In a small motor, each bearing's inner ring must stand 1.0 ± 0.05 mm off the end of the rotor's steel core, so that the core runs clear of the fixed parts.

- Shaft: Ø5.006 mm at the bearing, rising over 0.6 mm to Ø5.2 mm at the core's face.
- Inner ring: shoulder 8.5 mm across. The fixed shield round it starts at 9.1 mm.
- The bearing is pressed up against this part; afterwards 15 N of preload stays on it.
- It should not lead the rotor's magnetic flux into the bearing.
- Turns with the shaft, up to 100 °C.
- 1,000,000 a year.

A steel washer would do for strength, but it would lead flux from the core into the bearing. I mould a plain ring in glass-filled PBT, which isn't magnetic and keeps its thickness when warm and loaded.

The bore is 5.3 mm, so the ring passes the cone on the shaft and lies flat on the core. The outside is 8 mm, which stays within the inner ring's 8.5 mm shoulder and cannot rub on the fixed shield. That leaves 28 mm² of face, and 15 N on it is about 0.5 MPa, low enough that creep should not eat the preload.

Thickness is the one size that matters: 1.0 mm, held to 0.05 mm. Both faces are flat and alike, so it can't go on the wrong way round.

The part in CadQuery (millimetres):

```python
"""Spacer."""

import cadquery as cq

SPACER_D, SPACER_BORE, SPACER_T = 8, 5.3, 1
d = SPACER_D
bore = SPACER_BORE
height = SPACER_T

result = cq.Workplane("XY").circle(d / 2).circle(bore / 2).extrude(height)
```
